This piece is the backbone of a palm-sized quadcopter and also its four feet. Heights are from the floor, positions from the drone's middle. It holds four upright motors, 8 x 16 mm, at (±40, ±40), undersides at 2.3; each sheds 1.2 W, and its leads run inward. A deck lands on it at 16.5, with 1.4 mm screws at (±11.9, ±11.9), where its underside is at 17.6. Further screws come down to 16.5 at 36 and 50.8 mm out along each diagonal. A lamp board lies at 13.8, with screw holes at (0, ±10.3) and locating holes of 2.6 mm at the middle and 1.8 mm at (-11.5, 0). It runs out through the nose and tail walls to x = ±30.5, 9 mm wide, and the motors' leads leave beside it. A belly cover meets it at height 7.0, at (±11.5, 0). Two side diffusers, 1.2 mm thick, stand in its side walls from 13.5 up: arcs of 24 mm radius about (0, ±40), 36° to each side, with a lug behind the wall at each end. Each pod gets a cap, whose shelf on the outer side comes down to 14.8. The deck's spigots reach 0.7 mm down into the arms, from 29.5 to 46.5 mm out. A hand presses the middle with 50 N, and a knock puts 20 N sideways on a motor at height 11. The press has no slides; 200,000 are needed a year.

Everything hangs on this piece, so it is one ABS moulding. The arms are U channels with 1.0 mm walls, open above: leads drop in, and the mould opens straight.

The hand's load puts 12.5 N on each foot, which is 12.5 x 26.6 = 330 N mm at 30 mm from the middle. A spine inside each arm carries it inward, and two 2.2 mm girders cross below the lamp board to join opposite spines.

Each motor is pressed between four ribs, 7.85 mm across, that grip 12 mm of the can. Their crests have no draft, so they grip along their whole length. A 3.8 mm ring on the floor backs the motor, and a 2 mm hole through it lets the motor be pushed out again. Three vents of about 29 mm² in all let warm air leave each pod.

Cored bosses take the screws, and two pins locate the lamp board.

The part in FreeCAD (millimetres):

```python
"""Frame."""

import math
import FreeCAD as App
import Part
from FreeCAD import Vector

MOTOR_XY = 40  # the rotors stand on a square
REACH = MOTOR_XY * math.sqrt(2)  # from the middle to a rotor, along its arm
ARM_ANGLES = (45, 135, 225, 315)  # rear right, front right, front left, rear left
WALL = 1.0
DRAFT = 0.6  # on hidden walls, ribs and pins
RIB = 1.2  # ribs that take a hand's push
PLAY = 0.1  # a side, between mouldings that locate each other
Z_SEAM = 16.5  # frame to deck and pod caps
Z_DECK = 18.6  # deck to canopy
Z_UNDER_DECK = Z_DECK - WALL
BODY_R = 14.3
ARCH_R, ARCH_AT = 24, 40  # the arch between two arms, and its centre
ARM_ROWS = ((6, 19.3, 12.0, 1.6), (9, 14.0, 12.0, 1.6), (12, 10.65, 12.0, 1.6), (15, 8.3, 12.0, 1.6), (18, 6.6, 12.0, 1.6), (21, 5.4, 12.0, 1.6),
            (24, 4.65, 12.0, 1.6), (27, 4.25, 12.0, 1.7), (30, 4.0, 11.8, 1.8), (33, 3.85, 11.3, 1.9), (36, 3.8, 10.6, 2.0), (39, 3.9, 9.5, 2.1),
            (42, 4.15, 8.0, 2.3), (45, 4.55, 6.1, 2.6), (48, 5.1, 4.0, 3.0), (51, 5.75, 2.4, 3.4), (54, 6.3, 1.6, 3.8))
Z_FRAME = ARM_ROWS[0][2]
ARM_DRAFT = 2.5
FRAME_WINDOW_D, ROOT_SCREW_XY, ROOT_BOSS_D = 17.4, 11.9, 4
SPINE_ROWS, SPINE_RISE, SPINE_BEND = ((9.3, 1.2), (20, 1.5), (36, 0.7)), 14.4, 25.8  # distance and half width; where its top levels out and sinks again
GIRDER_T, Z_GIRDER, GIRDER_BEND, GIRDER_END = 2.2, 6.4, 13.5, 17.3  # joins opposite spines under the light board
COMBS, Z_COMB = ((25.1, 2.1), (28.4, 1.9)), 15.6  # distance and half width
COVER_SCREW_U = 36
SPIGOT_EDGE, SPIGOT_DEPTH = ((29.5, 2.9), (37, 2.7), (46.5, 3.6)), 0.7
POD_R, POD_DRAFT, POD_FILLET = 7.6, 2.5, 1.3
KEEL = ((5.8, 1.5), (5.5, 2.8))  # the bead down the outer side: distance and radius, at the foot and at the top
RIB_ANGLES, RIB_BORE, RIB_CREST, Z_RIB = (50, 125, 235, 310), 7.85, 0.2, 15.4
PUSH_HOLE_D, ANVIL_D = 2, 3.8
POD_VENTS, POD_VENT_R = ((-35, 35), (64, 111), (249, 296)), (2.8, 5.3)
CAP_SCREW_R = 5.8
COLLAR_R = 4.55
SHELF_ANGLE = 33
Z_SHELF = 14.8
Z_CAN = 2.3
BAND_WALL = 1.2
Z_SIDE_BAND = 13.5
SIDE_BAND_ANGLE = 36
LIGHT_WINDOW_ANGLE, BUTTRESS_L, Z_BUTTRESS = 18, 2, 15.3  # windows in the nose and tail arches, and a rib behind each side band
Z_BELLY = 4.8
BELLY_SCREW_X = 11.5
Z_BELLY_SEAT = Z_BELLY + WALL + 0.2
SHORT = 4
LONG = 5
PILOT_D = 1.1
BOSS_D = 3.1
SEAT = 0.8
Z_HEAD = Z_SEAM + SEAT  # under the heads in covers and caps
Z_LIGHT = 13.8
LIGHT_SCREWS, LIGHT_PINS = ((0, -10.3), (0, 10.3)), ((0, 2.4, 18), (-11.5, 1.6, 15.4))  # pins: x, diameter and top


def tan(degrees):
    return math.tan(math.radians(degrees))


def polar(r, degrees):
    return r * math.cos(math.radians(degrees)), r * math.sin(math.radians(degrees))


def turned(shape, angle):
    """A copy, turned about the z axis."""
    return shape.rotated(Vector(0, 0, 0), Vector(0, 0, 1), angle)


def block(x0, x1, half, z0, z1):
    """A box that is centred on y = 0."""
    return Part.makeBox(x1 - x0, 2 * half, z1 - z0, Vector(x0, -half, z0))


def slab(points, half):
    """A profile in x and z, extruded both ways from y = 0."""
    outline = Part.makePolygon([Vector(x, -half, z) for x, z in [*points, points[0]]])
    return Part.Face(outline).extrude(Vector(0, 2 * half, 0))


def drafted(points, z0, z1, draft):
    """A prism from z0 to z1 on a counter-clockwise polygon, with sides that lean inward."""
    inset = abs(z1 - z0) * tan(draft)
    base = [Vector(x, y, z0) for x, y in points]
    tip = []
    for k, p in enumerate(base):
        a = (p - base[k - 1]).normalize()
        b = (base[(k + 1) % len(base)] - p).normalize()
        shift = inset / (1 + a.dot(b))
        tip.append(p + Vector(-(a.y + b.y) * shift, (a.x + b.x) * shift, z1 - z0))
    return Part.makeLoft([Part.makePolygon(base + base[:1]), Part.makePolygon(tip + tip[:1])], True, True)


def post(x, y, d, z0, z1, draft=DRAFT):
    """A round post or core pin, d across at its free end z1 and thicker toward its root z0."""
    root, way = Vector(x, y, z0), Vector(0, 0, math.copysign(1, z1 - z0))
    if not draft:
        return Part.makeCylinder(d / 2, abs(z1 - z0), root, way)
    return Part.makeCone(d / 2 + abs(z1 - z0) * tan(draft), d / 2, abs(z1 - z0), root, way)


def upright(x0, x1, y0, y1, z0, z1):
    """A wall that stands on z0, with draft."""
    (x0, x1), (y0, y1) = sorted((x0, x1)), sorted((y0, y1))
    return drafted([(x0, y0), (x1, y0), (x1, y1), (x0, y1)], z0, z1, DRAFT)


def dowel(x, y, d, z0, z1):
    """A locating pin, d across at its root, with a lead-in."""
    pin = post(x, y, d - 2 * (z1 - z0) * tan(DRAFT), z0, z1)
    return pin.makeChamfer(0.3, [max(pin.Edges, key=lambda e: e.CenterOfMass.z)])


def pilot(x, y, mouth, end):
    """The cored hole for a self-tapping screw, with its lead-in."""
    way, depth = Vector(0, 0, math.copysign(1, end - mouth)), abs(end - mouth)
    lead_in = Part.makeCone(PILOT_D / 2 + 0.25, PILOT_D / 2 - 0.05, 0.4, Vector(x, y, mouth), way)
    return post(x, y, PILOT_D - depth * tan(DRAFT), mouth, end).fuse(lead_in)


def sector(r0, r1, a, b, z, grow=0.0):
    """The outline of a flat piece of a ring about the z axis, moved outward on all sides by grow."""
    r0, r1, mid = r0 - grow, r1 + grow, (a + b) / 2
    at = lambda r, angle, way=0: Vector(*polar(r, angle + way * math.degrees(math.asin(grow / r))), z)
    return Part.Wire([Part.LineSegment(at(r0, a, -1), at(r1, a, -1)).toShape(),
                      Part.Arc(at(r1, a, -1), at(r1, mid), at(r1, b, 1)).toShape(),
                      Part.LineSegment(at(r1, b, 1), at(r0, b, 1)).toShape(),
                      Part.Arc(at(r0, b, 1), at(r0, mid), at(r0, a, -1)).toShape()])


def stretch(rows, k, i):
    """How much wider than its wall a sloping side is, measured square to the loft."""
    a, b = rows[max(k - 1, 0)], rows[min(k + 1, len(rows) - 1)]
    return math.hypot(1, (b[i] - a[i]) / (b[0] - a[0]))


def four_ways(quarter):
    """One arm's quarter, repeated round the middle."""
    first, *rest = [turned(quarter, angle) for angle in ARM_ANGLES]
    return first.fuse(rest)


def quadrant(shape):
    """What lies nearer to this arm than to its neighbours."""
    wedge = Part.Face(Part.makePolygon([Vector(0, 0, -5), Vector(80, -80, -5), Vector(80, 80, -5), Vector(0, 0, -5)]))
    return shape.common(wedge.extrude(Vector(0, 0, 50))).Solids[0]


def bezier(points):
    curve = Part.BezierCurve()
    curve.setPoles(points)
    return curve.toShape()


def arm_hull(wall=0.0):
    """The lower part of one arm, a U with round corners; with a wall, the room inside it."""
    wires = []
    for k, (u, half, bottom, r) in enumerate(ARM_ROWS):
        wide, deep = stretch(ARM_ROWS, k, 1), stretch(ARM_ROWS, k, 2)
        top, low, r = Z_SEAM + bool(wall), bottom + wall * deep, r - 0.8 * wall
        side = lambda z: half - (wall + (Z_SEAM - z) * tan(ARM_DRAFT)) * wide
        bend = [(side(low + r), low + r), (side(low + 0.45 * r), low + 0.45 * r), (side(low) - 0.45 * r * wide, low), (side(low) - r * wide, low)]
        right, left = ([Vector(u, way * v, z) for v, z in ((side(top), top), *bend)] for way in (1, -1))
        wires.append(Part.Wire([Part.makeLine(right[0], right[1]), bezier(right[1:]), Part.makeLine(right[-1], left[-1]),
                                bezier(left[:0:-1]), Part.makeLine(left[1], left[0]), Part.makeLine(left[0], right[0])]))
    return quadrant(Part.makeLoft(wires, True, False, False, 8))


def pod_cup(wall=0.0):
    """A pod's skin at the end of its arm, or the room inside it."""
    top = Z_SEAM + bool(wall)
    radius = lambda z: POD_R - wall - (Z_SEAM - z) * tan(POD_DRAFT)
    cup = Part.makeCone(radius(wall), radius(top), top - wall, Vector(0, 0, wall))
    cup = cup.makeFillet(POD_FILLET - wall, [min(cup.Edges, key=lambda e: e.CenterOfMass.z)])
    return cup.translated(Vector(REACH, 0, 0))


def shelf_notch():
    """The dip in a pod's rim that takes the cap's shelf, about the rotor's axis."""
    return Part.Face(sector(COLLAR_R, POD_R + 2, -SHELF_ANGLE - 10, SHELF_ANGLE + 10, Z_SHELF)).extrude(Vector(0, 0, 3))


def arch_windows():
    """The notches for the side diffusers, and those through which light and leads leave at nose and tail."""
    windows = []
    for way, angle in ((0, LIGHT_WINDOW_ANGLE), (90, SIDE_BAND_ANGLE), (180, LIGHT_WINDOW_ANGLE), (270, SIDE_BAND_ANGLE)):
        notch = Part.makeLoft([sector(ARCH_R - 1, ARCH_R + 1.7, 180 - angle, 180 + angle, Z_SIDE_BAND + h, h * tan(DRAFT)) for h in (0, 4)], True, True)
        windows.append(turned(notch.translated(Vector(ARCH_AT, 0, 0)), way))
    return windows


def crush_rib():
    """One of the ribs that grip a motor, with its lead-in and the step on which the can stands."""
    bore, outer = RIB_BORE / 2, POD_R - WALL / 2 - (Z_SEAM - Z_RIB) * tan(POD_DRAFT)
    # the crest has no draft, so that it grips with its whole length
    rib = slab([(bore, 0.6), (outer - 0.9, 0.6), (outer - 0.6, 2), (outer, Z_RIB), (bore + 0.6, Z_RIB), (bore, Z_RIB - 1)], 1)
    half, cheek = WALL / 2, (WALL - RIB_CREST) / 2
    outline = [(bore, -RIB_CREST / 2), (bore + cheek, -half), (POD_R, -half), (POD_R, half), (bore + cheek, half), (bore, RIB_CREST / 2)]
    rib = rib.common(drafted(outline, Z_RIB, 0, -DRAFT))
    return rib.fuse(block(ANVIL_D / 2 - 0.3, bore + 0.6, WALL / 2, 0.6, Z_CAN))


def arm_spine():
    """Carries the arm's bending from its waist to the girder: high at the root, low under the deck's spigot."""
    start, top, low = SPINE_ROWS[0][0], Z_UNDER_DECK - PLAY, Z_SEAM - SPIGOT_DEPTH - PLAY
    spine = drafted([*[(u, -half) for u, half in SPINE_ROWS], *SPINE_ROWS[::-1]], Z_FRAME - 1, top, DRAFT)
    spine = spine.common(slab([(start - 1, 0), (REACH, 0), (REACH, low), (SPIGOT_EDGE[0][0] - 2 * PLAY, low), (SPINE_BEND, top),
                               (SPINE_RISE, top), (start, Z_LIGHT), (start - 1, Z_LIGHT)], BODY_R))
    spine = spine.fuse([upright(u - WALL / 2, u + WALL / 2, -half, half, Z_FRAME + WALL / 3, Z_COMB) for u, half in COMBS])  # back the side band's lug, and pinch the leads against the wall
    return spine.common(arm_hull(WALL / 2).fuse(block(0, COVER_SCREW_U, ROOT_BOSS_D, Z_SEAM, Z_DECK)))


def girder():
    """A deep rib in the belly's room, from one arm's root to the opposite one."""
    widest = Z_FRAME + WALL / 3
    half = lambda z: GIRDER_T / 2 - abs(z - widest) * tan(DRAFT)
    side = [(GIRDER_BEND, Z_GIRDER), (GIRDER_END, Z_FRAME - 1.5), (GIRDER_END + PLAY, widest), (GIRDER_BEND, Z_LIGHT)]
    rib = slab([*side, *[(-u, z) for u, z in side[::-1]]], GIRDER_T)
    side = [(half(z), z) for z in (Z_GIRDER, widest, Z_LIGHT)]
    return rib.common(turned(slab([*side, *[(-v, z) for v, z in side[::-1]]], REACH), 90))


def frame_quarter():
    """One hollow arm with its pod, motor seat and screw bosses."""
    screws, root = (COVER_SCREW_U, REACH - CAP_SCREW_R), ROOT_SCREW_XY * math.sqrt(2)
    rib, spine, rotor = crush_rib(), arm_spine(), Vector(REACH, 0, 0)
    # drawn on the inner side and turned outward, so that the seam of its surface lies within the pod
    keel = Part.makeLoft([Part.Wire([Part.makeCircle(r, Vector(-out, 0, z))]) for z, (out, r) in zip((0, Z_SHELF), KEEL)], True, True)
    keel = turned(keel, 180).translated(rotor)
    quarter = arm_hull().fuse(pod_cup()).fuse(keel)
    quarter = quarter.cut([arm_hull(WALL), pod_cup(WALL)])
    quarter = quarter.cut(shelf_notch().translated(rotor))
    quarter = quarter.fuse([turned(rib, angle).translated(rotor) for angle in RIB_ANGLES])
    quarter = quarter.fuse(post(REACH, 0, ANVIL_D, WALL / 2, Z_CAN))  # backs the motor's end cap, and keeps its leads off the push-out hole
    quarter = quarter.cut(Part.makeCylinder(PUSH_HOLE_D / 2, 3 * Z_CAN, Vector(REACH, 0, -1.5 * Z_CAN)))
    # the propeller's wash enters by the cap's eye, the guard sockets and the arm, cools the can and leaves here
    quarter = quarter.cut([Part.Face(sector(*POD_VENT_R, *angles, -1)).extrude(Vector(0, 0, 1 + Z_CAN)).translated(rotor) for angles in POD_VENTS])
    room = arm_hull(WALL / 2).fuse(pod_cup(WALL / 2))
    quarter = quarter.fuse([post(u, 0, BOSS_D - 0.1, WALL / 3, Z_SEAM).common(room) for u in screws])
    quarter = quarter.fuse(post(root, 0, ROOT_BOSS_D, Z_FRAME + WALL / 2, Z_UNDER_DECK))  # the deck is screwed down on it
    quarter = quarter.fuse(spine)
    quarter = quarter.cut([*(pilot(u, 0, Z_SEAM, Z_HEAD - SHORT - 0.7) for u in screws), pilot(root, 0, Z_UNDER_DECK, Z_DECK - LONG - 0.6)])
    return quarter.Solids[0]


inside, seat = Z_FRAME + WALL / 2, Z_BELLY_SEAT + 1
belly_screws = [(-BELLY_SCREW_X, 0), (BELLY_SCREW_X, 0)]
quarter, rib, back = frame_quarter(), girder(), ARCH_AT - ARCH_R - BAND_WALL - PLAY
frame = four_ways(quarter)
frame = frame.cut([post(0, 0, FRAME_WINDOW_D, 0, Z_SEAM, 0), *arch_windows()])
frame = frame.fuse([turned(rib, angle) for angle in ARM_ANGLES[:2]])
frame = frame.fuse([*(post(x, y, BOSS_D - 0.1, Z_LIGHT, Z_LIGHT - SHORT - 1) for x, y in LIGHT_SCREWS),  # bosses, rests and pins for the light board
                    *(post(x, y, BOSS_D, inside, Z_LIGHT) for x, y in belly_screws),
                    *(dowel(x, 0, d, Z_LIGHT, top) for x, d, top in LIGHT_PINS)])
frame = frame.fuse([post(x, y, BOSS_D, inside, seat) for x, y in belly_screws])  # pillars for the belly cover
frame = frame.cut([*(pilot(x, y, Z_LIGHT, Z_LIGHT - SHORT) for x, y in LIGHT_SCREWS),
                   *(pilot(x, y, seat, Z_FRAME - 0.2) for x, y in belly_screws)])
frame = frame.fuse([upright(-RIB / 2, RIB / 2, way * back, way * (back - BUTTRESS_L), inside, Z_BUTTRESS) for way in (1, -1)])  # behind the side diffusers

result = frame.removeSplitter()
Part.show(result)
```
